This is the lower half of a joint on a cargo drone's flank, where an arm meets a frame tube that runs straight through; an upper half closes over both. Measure from the crossing of their axes, x outward along the arm and y along the frame tube. Both tubes are 28.575 mm across. The arm starts at x = 14.5 and droops 2° about x = 30.5, where its roll must be fixed exactly. Its leads pass into an opening in the frame tube's side at the datum. A 3 mm plate lies 16.5 mm below the axes, and under it the 4 mm flange of a landing leg, which covers x = -25.5 to 39 and y = ±28, narrows inward of x = 8 to y = ±17 at its inner end, and has to be held through the plate. In flight a rotor lifts 118 N at x = 329.3. In a bad landing the leg brings 275 N upward, 48 N m fore and aft and 31 N m sideways. The yearly need is 200, for outdoor use.

Two loads meet here: 118 N x 0.283 m = 33 N m from the arm at the clamp's face, and the leg's 48 N m from below. Milled and anodised 6061 suits both, and 200 a year.

The plan is a T. It grips 64 mm of the frame tube and 32 mm of the arm in 28.6 mm half-bores, and six M3 screws close it over a gap. A 3 mm dowel hole at x = 30.5 sets the arm's roll.

Six posts tapped M3 stand on the plate, and the leg's screws pass through flange and plate into them, so the landing load goes straight to the tubes. The posts are spread to y = ±23 to resist the fore-and-aft moment. Webs as wide as the posts tie the four outer ones to the material round the bores.

The part in build123d (millimetres):

```python
"""Lower side clamp."""

from build123d import *

M3_CLEAR = 3.4
M3_HEAD = 6
M3_DEPTH = 7.5
DOWEL_D = 3
HALF_GAP = 16.5
CLAMP_BORE = 28.6
SLIT, FLANGE_Z, POST_D = 1, 9, 6.5
ARM_HUMP_R, FRAME_HUMP_R = 16.4, 16
SIDE_FACE = 46.5
ROOT_GRIP = 32
ROOT_DOWEL_X = ROOT_GRIP / 2                    # a dowel in each lower clamp sets the root tube's roll and depth
RACK_POST_D = 9                                 # for the cargo rack's posts on the corner clamps; this clamp has none
WELL_R = 16
WELL_Z = 15.3
WELL_BOSS_R = 20
CHANNEL_R = 6
SIDE_HALF = [(SIDE_FACE, 23), (22.5, 23), (22.5, 32), (-24.5, 32)]
SIDE_POSTS = [(-20.2, 12), (17, 23), (33, 18.5)]
SIDE_SCREWS = [(41.8, 18.5), (24.5, 18.5), (-19.5, 26)]
SIDE_WEBS, WEB_Z = [(SIDE_POSTS[1], (0, 23)), (SIDE_POSTS[2], (33, 0))], 14.5        # from a post to the hump beside it; as wide as the post
CLAMP_SEAT_Z = 5.5                              # under the clamp screws' heads
ARM_DROP = 2                                    # degrees below level


def both_sides(points):
    """The points and their mirror images across the x axis."""
    return [(x, s * y) for x, y in points for s in ((1, -1) if y else (1,))]


def closed(half):
    """An outline that is symmetric about the x axis."""
    return [*half, *[(x, -y) for x, y in reversed(half)]]


def outline(points, radius=0, plane=Plane.XY):
    with BuildSketch(plane) as sketch:
        with BuildLine():
            Polyline(*points, close=True)
        make_face()
        if radius:
            fillet(sketch.vertices(), radius)
    return sketch.sketch


def rod(radius, start, end):
    """A cylinder from one point to another."""
    way = Vector(end) - Vector(start)
    return Solid.make_cylinder(radius, way.length, Plane(start, z_dir=way))


def block(x, y, z):
    """A box between two values on each axis."""
    return Solid.make_box(abs(x[1] - x[0]), abs(y[1] - y[0]), abs(z[1] - z[0]), Plane((min(x), min(y), min(z))))


def turned(profile):
    """A body of revolution about z from (radius, z) corners."""
    with BuildPart() as part:
        revolve(outline(profile, plane=Plane.XZ), Axis.Z)
    return part.part


def arm_axis(face):
    """The arm's axis in its clamp, from the clamp's outer face."""
    return Pos(face - ROOT_GRIP / 2, 0, 0) * Rot(0, ARM_DROP, 0) * Pos(ROOT_GRIP / 2, 0, 0)


ALONG_X = Rot(0, 90, 0)
SIDE_FRAMES = [((0, -SIDE_HALF[-1][1], 0), (0, SIDE_HALF[-1][1], 0))]
side = -1
plan = closed(SIDE_HALF)
face = SIDE_FACE
frames = SIDE_FRAMES
posts = SIDE_POSTS
screws = SIDE_SCREWS
well = False
rack = None

arm = arm_axis(face)
with BuildPart() as part:
    add(rod(ARM_HUMP_R, (0, 0, 0), (face, 0, 0)))
    for start, end in frames:
        add(rod(FRAME_HUMP_R, start, end))
    add(block((-80, 80), (-80, 80), (side * FLANGE_Z / 2, -side * 20)), mode=Mode.SUBTRACT)
    extrude(outline(plan, 3, Plane.XY.offset(side * SLIT)), FLANGE_Z - SLIT, dir=(0, 0, side))
    with BuildSketch(Plane.XY.offset(side * FLANGE_Z)):
        with Locations(*both_sides(posts)):
            Circle(POST_D / 2)
        if well:
            Circle(WELL_BOSS_R)
        if rack:
            with Locations(rack):
                Circle(RACK_POST_D / 2)
    extrude(amount=side * (HALF_GAP - FLANGE_Z))
    if not well:
        with BuildSketch(Plane.XY.offset(side * FLANGE_Z)):
            for (x, y), (u, v) in SIDE_WEBS:
                with Locations(*both_sides([((x + u) / 2, (y + v) / 2)])):
                    Rectangle(abs(x - u) or POST_D, abs(y - v) or POST_D)
        extrude(amount=side * (WEB_Z - FLANGE_Z))
    seat = turned([(0, 2), (CLAMP_BORE / 2, 2), (CLAMP_BORE / 2, -ROOT_GRIP - 1), (CLAMP_BORE / 2 - 2, -face), (0, -face)])
    add(arm * ALONG_X * seat, mode=Mode.SUBTRACT)
    for start, end in frames:
        add(rod(CLAMP_BORE / 2, Vector(start) * 1.1, Vector(end) * 1.1), mode=Mode.SUBTRACT)
    if well:
        Cylinder(WELL_R, 2 * WELL_Z, mode=Mode.SUBTRACT)
        add(rod(CHANNEL_R, (0, 0, 0), (-50, 0, 0)), mode=Mode.SUBTRACT)
    for x, y in both_sides(posts):
        add(rod(1.5, (x, y, side * HALF_GAP), (x, y, side * (HALF_GAP - M3_DEPTH))), mode=Mode.SUBTRACT)
    if side < 0:
        add(rod(DOWEL_D / 2, (face - ROOT_DOWEL_X, 0, 0), (face - ROOT_DOWEL_X, 0, -HALF_GAP)), mode=Mode.SUBTRACT)
    if rack:
        add(rod(2, (*rack, -HALF_GAP), (*rack, M3_DEPTH - HALF_GAP)), mode=Mode.SUBTRACT)
    with Locations(*[(x, y, FLANGE_Z if side > 0 else -SLIT) for x, y in both_sides(screws)]):
        if side > 0:
            CounterBoreHole(M3_CLEAR / 2, M3_HEAD / 2, FLANGE_Z - CLAMP_SEAT_Z, FLANGE_Z)
        else:
            Hole(1.5, FLANGE_Z)

result = part.part
```
